A toy remote needs 200,000 doors a year for its bay of two AAA cells, which weigh 23 g together and press endwise, not on the door. The door must open only with a tool, and its screw must stay in it. Measured from the middle of the opening and inward from the case's outer face, the recess is 52.7 x 25.0 mm and 1.5 mm deep, with a round-ended ear 7.4 mm wide that reaches y = 21.7. On the opposite edge, at x = ±12, windows 5.6 mm wide lead over the case's 1.6 mm floor and leave 1.9 mm above it. An M2 insert sits at y = 16.8, from 6.5 to 10.5 mm deep, behind a round pocket of 6.7 mm that ends 3.3 mm deep. The screw is M2 x 8 with a 3.8 mm head, 1.7 mm high, and 3 mm of thread beyond a 1.4 mm neck.

With no load but the cells' weight, a flat ABS moulding of 1.5 mm does. It fills the recess with 0.25 mm of play all round and lies flush with the case.

Two tongues, each 5 mm wide, hook 1.5 mm past the recess's edge over the case's floor, with 0.2 mm of play. They are 1.05 mm thick, so in the 1.9 mm windows the door can tilt in. One screw at the other side then closes it.

The screw sits in a cup that reaches 3.3 mm deep. The head bears 1.8 mm under the outer face and so stays just below it. From there the 8 mm screw puts all 3 mm of its thread into the insert.

The hole in the cup's floor is 1.7 mm. The 2 mm thread has to be driven through it once; after that the neck slides freely and the thread can't fall back out. That saves a separate retaining ring.

The model, in FreeCAD:

```python
"""Battery door. Its outer face lies on z = 4, and z runs into the case."""

import math

import FreeCAD as App
import Part
from FreeCAD import Vector

DRAFT = 1
BELLY_Z = 4
CASE_WALL = 1.6
HEAD_BORE = 4.4
BAY_L = 49.5
BAY_W = 21.8
DOOR_T, DOOR_LAP, DOOR_PLAY, DOOR_SCREW_Y, DOOR_EAR, TONGUE_X, TONGUE_W = 1.5, 1.6, 0.25, 16.8, 7.4, 12, 5
CUP_D, CUP_DEEP, TONGUE_PLAY = 6.2, 1.8, 0.2  # the door's screw is sunk in a cup
DOOR_HOLE = 1.7
DOOR_LIP = 1.2
DOOR_L, DOOR_W, DOOR_TOP = BAY_L + 2 * DOOR_LAP, BAY_W + 2 * DOOR_LAP, BELLY_Z + DOOR_T


def lean(height, angle=DRAFT):
    return abs(height) * math.tan(math.radians(angle))


def peg(d, root, tip, draft=DRAFT):
    """A round boss or core pin along z, d across at its tip and wider at its root."""
    return Part.makeCone(d / 2 + lean(tip - root, draft), d / 2, tip - root, Vector(0, 0, root))


def door_plate(more):
    length, width = DOOR_L + 2 * more, DOOR_W + 2 * more
    plate = Part.makeBox(length, width, DOOR_T, Vector(-length / 2, -width / 2, BELLY_Z))
    corners = [e for e in plate.Edges if e.BoundBox.ZLength > DOOR_T / 2]
    plate = plate.makeFillet(1.5 + more, corners)

    # the ear around the screw, with a round end
    r, y = DOOR_EAR / 2 + more, DOOR_SCREW_Y + DOOR_LIP
    a, b = Vector(-r, 0, BELLY_Z), Vector(r, 0, BELLY_Z)
    c, d = Vector(r, y, BELLY_Z), Vector(-r, y, BELLY_Z)
    ear = Part.Wire([
        Part.LineSegment(a, b).toShape(),
        Part.LineSegment(b, c).toShape(),
        Part.Arc(c, Vector(0, y + r, BELLY_Z), d).toShape(),
        Part.LineSegment(d, a).toShape(),
    ])
    return plate.fuse(Part.Face(ear).extrude(Vector(0, 0, DOOR_T))).removeSplitter()


def tongue(x):
    profile = [(hinge + 1.7, DOOR_TOP), (hinge + 1.6, under + 1.05), (hinge - 1.5, under + 1.05), (hinge - 1.5, under + 0.2), (hinge - 1, under), (hinge + DOOR_PLAY, under), (hinge + DOOR_PLAY, DOOR_TOP)]
    points = [Vector(x - TONGUE_W / 2, y, z) for y, z in profile]
    return Part.Face(Part.makePolygon(points + points[:1])).extrude(Vector(TONGUE_W, 0, 0))


hinge, under = -DOOR_W / 2, BELLY_Z + CASE_WALL + TONGUE_PLAY
screw = Vector(0, DOOR_SCREW_Y, 0)

door = door_plate(-DOOR_PLAY)
cup = peg(CUP_D, DOOR_TOP, DOOR_TOP + CUP_DEEP, 6).translated(screw)
door = door.multiFuse([tongue(-TONGUE_X), tongue(TONGUE_X), cup]).removeSplitter()
door = door.cut(peg(HEAD_BORE - 0.2, BELLY_Z - 1, BELLY_Z + CUP_DEEP).translated(screw))
door = door.cut(Part.makeCylinder(DOOR_HOLE / 2, DOOR_TOP + CUP_DEEP + 1, screw))

result = door.removeSplitter()
Part.show(result)
```
